This part holds one of the two drives that tilt a humanoid robot's waist, between the torso's front and rear plates. Datum is the drive's axis at its mounting face. The drive's 72 mm nose reaches 9.6 mm forward from that face; six M4 × 10 screws on an 84 mm circle enter the drive by 6 mm, and a crank sweeps past 10 mm in front of the face. The plates' inner faces lie 56 mm to either side of the axis. In a line 4.5 mm in front of the face, each plate has screw holes for M4 at heights -44, 0 and 44 mm, and 4 mm dowels that stand out 6 mm at -22 and 22. A push rod loads the crank with up to 4.1 kN, 40 mm from the axis and 27.6 mm in front of the face. It works indoors; 200 are needed a year.

The part must carry a heavy, offset rod load into two plates and leave the crank free. A flat 9 mm plate of 7075-T6, 112 × 104 mm, does both. It ends 1 mm short of the crank, and the six screw heads sit in pockets 5 mm deep, with 4 mm of metal under them.

Dowels take the shear in both edges. The worst pin gets 1.03 kN from the rod's force, 0.74 kN from its 165 N m about the axis and 1.08 kN across from the overhang. Together that is 2.1 kN, or 165 MPa in a 4 mm pin. Three M4 threads an edge, 8 mm deep, hold the plates on.

At 200 a year the plate is milled from the block in two set-ups, and anodised. The dowel holes are reamed together with the torso plates, so all four pins bear.

The model, in build123d:

```python
"""Waist bulkhead."""

import math
from typing import NamedTuple
from build123d import *

X, Y, Z = Vector(1, 0, 0), Vector(0, 1, 0), Vector(0, 0, 1)
LEAD = 0.4  # lead-in chamfer of seats and spigots
SLIP = 0.04
PUSH = 0.02  # added to the reamed hole that a dowel is pushed into
PITCH = {2.5: 0.45, 3: 0.5, 4: 0.7, 5: 0.8, 6: 1, 8: 1.25}
CLEAR = {2.5: 2.9, 3: 3.4, 4: 4.5, 5: 5.5, 6: 6.6, 8: 9}
HEAD = {2.5: 4.5, 3: 5.5, 4: 7, 5: 8.5, 6: 10, 8: 13}  # ISO 4762
CENTRE = [(0, 0)]


def facing(origin, normal, across=None):
    """A plane at a point of a link, looking along normal."""
    return Plane(origin, x_dir=across or (Y if abs(Vector(normal).X) > 0.9 else X), z_dir=normal)


def polar(radius, angle):
    return radius * math.cos(math.radians(angle)), radius * math.sin(math.radians(angle))


def circle_of(count, radius, start=0.0):
    return [polar(radius, start + 360 * k / count) for k in range(count)]


def rounded(corners):
    """A face within corners (u, v) or (u, v, radius)."""
    points, arcs = [Vector(c[0], c[1]) for c in corners], []
    for k, (p, corner) in enumerate(zip(points, corners)):
        a, b = (points[k - 1] - p).normalized(), (points[(k + 1) % len(points)] - p).normalized()
        r, half = (*corner, 0)[2], math.acos(max(-1, a.dot(b))) / 2
        arcs.append((p + a * (r / math.tan(half)), p + (a + b).normalized() * (r / math.sin(half) - r), p + b * (r / math.tan(half))) if r else (p, p, p))
    return linked(arcs)


def linked(arcs):
    """A face within three-point arcs, with straights where they don't meet."""
    edges = []
    for k, (start, middle, end) in enumerate(arcs):
        if (start - arcs[k - 1][2]).length > 1e-5:
            edges.append(Edge.make_line(arcs[k - 1][2], start))
        if (end - start).length > 1e-5:
            edges.append(Edge.make_three_point_arc(start, middle, end))
    return Face(Wire(edges))


def oblong(u0, u1, v0, v1, r=0):
    return rounded([(u0, v0, r), (u1, v0, r), (u1, v1, r), (u0, v1, r)])


def prism(face, axis, start, end):
    """The face drawn out from start to end along "x" (it lies in y, z), "y" (in x, z) or "z" (in x, y)."""
    plane, way = {"x": (Plane.YZ, X), "y": (Plane.XZ, Y), "z": (Plane.XY, Z)}[axis]
    return Solid.extrude(Pos(way * start) * plane.location * face, way * (end - start))


def pad(face, axis, start, end):
    """Extrudes a sketch onto the piece that is being built."""
    add(prism(face, axis, start, end))


def rods(plane, spots, d, top, bottom):
    return [Solid.make_cylinder(d / 2, top - bottom, Plane(plane.from_local_coords((u, v, bottom)), plane.x_dir, plane.z_dir)) for u, v in spots]


def tap(plane, spots, size, depth):
    """Blind threads; the core hole goes three pitches further."""
    add(rods(plane, spots, size, 0, -depth) + rods(plane, spots, size - PITCH[size], 0, -depth - 3 * PITCH[size]), mode=Mode.SUBTRACT)


def counterbore(plane, spots, size, depth, sunk):
    add(rods(plane, spots, CLEAR[size], 0, -depth) + rods(plane, spots, HEAD[size] + 1, 0, -sunk), mode=Mode.SUBTRACT)


def spun(profile, plane=Plane.XY):
    """The solid of a profile (diameter, z), or (diameter, z, chamfer), turned about the plane's normal."""
    corners, points = [Vector(p[0] / 2, 0, p[1]) for p in profile], []
    for k, (p, step) in enumerate(zip(corners, profile)):
        points += [p + (q - p).normalized() * step[2] for q in (corners[k - 1], corners[(k + 1) % len(corners)])] if step[2:] else [p]
    return Solid.revolve(Face(Wire.make_polygon([plane.from_local_coords(p) for p in points])), 360, Axis(plane.origin, plane.z_dir))


def seat(plane, d, depth, spots=CENTRE):
    """Bores with a lead-in."""
    bore = [(0, 0), (d + 2 * LEAD, 0), (d, -LEAD), (d, -depth), (0, -depth)]
    add([spun(bore, Plane(plane.location * Pos(u, v))) for u, v in spots], mode=Mode.SUBTRACT)


FLOAT = 0.2  # end play beside each disc
PIN_PLAY = 0.02
PIN_SEAT = 4.4
BOARD_T, BOARD_LIFT, MAGNET_T = 1.6, 2.5, 2.5
HUB_BOSS = 3  # the rotor hub's boss, which carries its encoder magnet, is so much wider than the shaft
ROTOR_TRACK = 4


class Module(NamedTuple):
    name: str
    gears: str  # the size whose discs and carrier it has
    outside: float  # of the drum
    wall: float  # front wall, with the ring's flange behind it
    web: float  # rotor web and end cap
    nose: float  # spigot round the main bearing
    lip: float  # of the nose, over the main bearing
    main: tuple  # crossed roller bearing: bore, outside, width
    collar: float  # of the flange, behind that bearing
    face: float  # z of the flange's face
    plate: float  # thickness of the link's plate round the nose
    journal: tuple  # shaft bearings: bore, outside, width, name
    front: float  # z of the front one
    seal: tuple  # bore, which is the carrier's outside; outside, which is the ring's bore; width
    needle: tuple  # disc bearings: bore, outside, width, which is the disc's too
    lobes: int  # of a disc, and so the ratio; the ring has one roller more
    ring: tuple  # the rollers' pitch radius, diameter and length
    throw: float
    pins: tuple  # count, diameter, circle, length
    mount: tuple  # count, thread, circle, length of the screws
    thread: float  # in the output flange, between the pins
    cap_thread: float
    stator: tuple  # outside, stack, height of the end turns, lead
    sleeve: float  # the stator's bore
    rotor: float  # outside
    tube: float  # outside of the cable tube
    board: float  # diameter of the driver board
    plug: str  # of each of its two bus sockets
    torque: tuple  # rated and peak at the output, N m, at 85 % efficiency
    grams: tuple  # stack, windings, rotor, main bearing
    outrigger: tuple = ()  # a needle bearing in the nose, round a crank's hub: bore, outside, width

    @property
    def flat(self):
        """From the shaft's axis to the flat that the rotor drives."""
        return 0.45 * self.journal[0]

    @property
    def grip(self):
        """So much of that plate lies under the screws' heads."""
        return self.mount[3] - self.wall

    @property
    def floor(self):
        """Of the drum; the ring's flange lies on it."""
        return self.mount[1] - self.wall

    @property
    def land(self):
        """Lip and ring bear on the main bearing's outer ring from this diameter out."""
        return self.main[1] - 4 * math.ceil((self.main[1] - self.main[0]) / 16)

    @property
    def tip(self):
        """z of the nose's end."""
        return self.main[2] + (0.5 + self.outrigger[2] if self.outrigger else self.lip)

    @property
    def root(self):
        """The blend between the flange and its collar."""
        return 0.5 if self.collar > 2 else 0.2

    @property
    def ring_bore(self):
        """Between the grooves; the discs' teeth clear it."""
        return 2 * max(self.ring[0], self.ring[0] - self.ring[1] / 2 + 2 * self.throw + 0.1)

    @property
    def seal_seat(self):
        """z of the shoulder behind the rollers, which lie between the seal's case and the main bearing."""
        return -self.ring[2] - FLOAT

    @property
    def pilot(self):
        """The next link's bore round the flange."""
        return self.main[0] + SLIP

    @property
    def discs(self):
        """The rear faces of both discs."""
        return [-self.collar - k * (self.needle[2] + FLOAT) for k in (1, 2)]

    @property
    def carrier(self):
        return self.discs[1] - FLOAT

    @property
    def pin_hole(self):
        """In the discs."""
        return self.pins[1] + 2 * self.throw + PIN_PLAY

    @property
    def pin_ends(self):
        return self.carrier - PIN_SEAT, self.carrier - PIN_SEAT + self.pins[3]

    @property
    def tail(self):
        """The cable tube's rear end, with the output encoder's magnet."""
        return self.board_seat - BOARD_T - 0.5 - MAGNET_T

    @property
    def hub(self):
        return self.carrier - self.journal[2]

    @property
    def stack(self):
        return -self.wall - 1 - self.stator[2]

    @property
    def rotor_web(self):
        return self.stack - self.stator[1] - self.stator[2] - 1

    @property
    def rim(self):
        return self.rotor_web - self.web - 1

    @property
    def board_seat(self):
        return self.rim - self.web - BOARD_LIFT

    @property
    def rotor_magnet(self):
        """Bore and outside."""
        return self.journal[0] + HUB_BOSS, self.journal[0] + HUB_BOSS + 2 * ROTOR_TRACK

    @property
    def output_magnet(self):
        return self.tube, round(1.5 * self.tube)

    @property
    def room(self):
        return self.rotor + 1.4

    @property
    def lugs(self):
        return circle_of(4, self.room / 2 + self.cap_thread, 45)

    @property
    def leads(self):
        """Where the three phase leads rise, in a duct outside the rotor, to the board."""
        return [(-self.room / 2 - self.stator[3] / 2 - 0.5, k * (self.stator[3] + 2.2)) for k in (-1, 0, 1)]

    @property
    def board_screws(self):
        return circle_of(3, self.board / 2 - 4)

    @property
    def ways(self):
        return 2 * int(self.plug[-1])

    @property
    def socket(self):
        """x of both sockets' mouths, and their distance from the middle."""
        return {"Micro-Fit 2x3": (4, 19), "Mini-Fit 2x3": (8, 22), "Mini-Fit 2x4": (8, 23)}[self.plug]

    @property
    def pegs(self):
        """The sockets' locating pegs."""
        (x, y), (back, across) = self.socket, (4.6, [0]) if "Micro" in self.plug else (6.6, [way * 2.1 * (self.ways / 2 - 1) for way in (-1, 1)])
        return [(x - back, way * y + step) for way in (1, -1) for step in across]

    @property
    def pin_spots(self):
        return circle_of(self.pins[0], self.pins[2] / 2, 180 / self.pins[0])

    @property
    def output_spots(self):
        return circle_of(self.pins[0], self.pins[2] / 2)

    @property
    def mount_spots(self):
        return circle_of(self.mount[0], self.mount[2] / 2, 180 / self.mount[0])


MEDIUM = Module("Medium", "Medium", outside=98, wall=6, web=2, nose=72, lip=1.6, main=(50, 66, 8), collar=2, face=10, plate=9, journal=(17, 30, 7, "6903"), front=-0.5,
                seal=(50, 62, 5), needle=(22, 28, 8), lobes=39, ring=(29.5, 2.5, 19.8), throw=0.55, pins=(6, 6, 40, 36), mount=(6, 4, 84, 10), thread=5, cap_thread=3,
                stator=(86, 16, 3, 1.6), sleeve=65, rotor=92.6, tube=12, board=87, plug="Mini-Fit 2x3", torque=(55, 165), grams=(175, 110, 125, 80))


def mount_seat(m, plane):
    """In a link: the bore for a module's nose and the holes for its screws. The plane is the module's own."""
    seat(facing(plane.origin, -plane.z_dir), m.nose, m.plate)
    counterbore(plane.offset(m.plate), m.mount_spots, m.mount[1], m.plate, m.plate - m.grip)


WAIST_DRIVE = facing((65, 0, 346), -X, -Y)
FRAME_Y = 56
FRAME_T = 6


def lowered(plane, by):
    """The same plane, as the next link sees it."""
    return Plane(plane.origin - Vector(by), plane.x_dir, plane.z_dir)


PLATE_PIN = 4


def edge_holes(screws, pins, pin=PLATE_PIN, origin=(0, 0, 0)):
    """M4 threads and dowel holes in both edges of what stands between the torso's plates; spots are x, z."""
    for way in (1, -1):
        edge = lambda x, z: lowered(facing((x, way * FRAME_Y, z), Y * way), origin)
        for spot in screws:
            tap(edge(*spot), CENTRE, 4, 8)
        for spot in pins:
            seat(edge(*spot), pin + PUSH, FRAME_T + 1)


WAIST_EDGE = [(WAIST_DRIVE.origin.X - MEDIUM.plate / 2, WAIST_DRIVE.origin.Z + z) for z in range(-44, 45, 22)]  # screws and dowels in turn

with BuildPart() as bulkhead:
    pad(oblong(-FRAME_Y, FRAME_Y, -52, 52), "x", -MEDIUM.plate, 0)
    mount_seat(MEDIUM, lowered(WAIST_DRIVE, WAIST_DRIVE.origin))
    edge_holes(WAIST_EDGE[::2], WAIST_EDGE[1::2], origin=WAIST_DRIVE.origin)

result = bulkhead.part
```
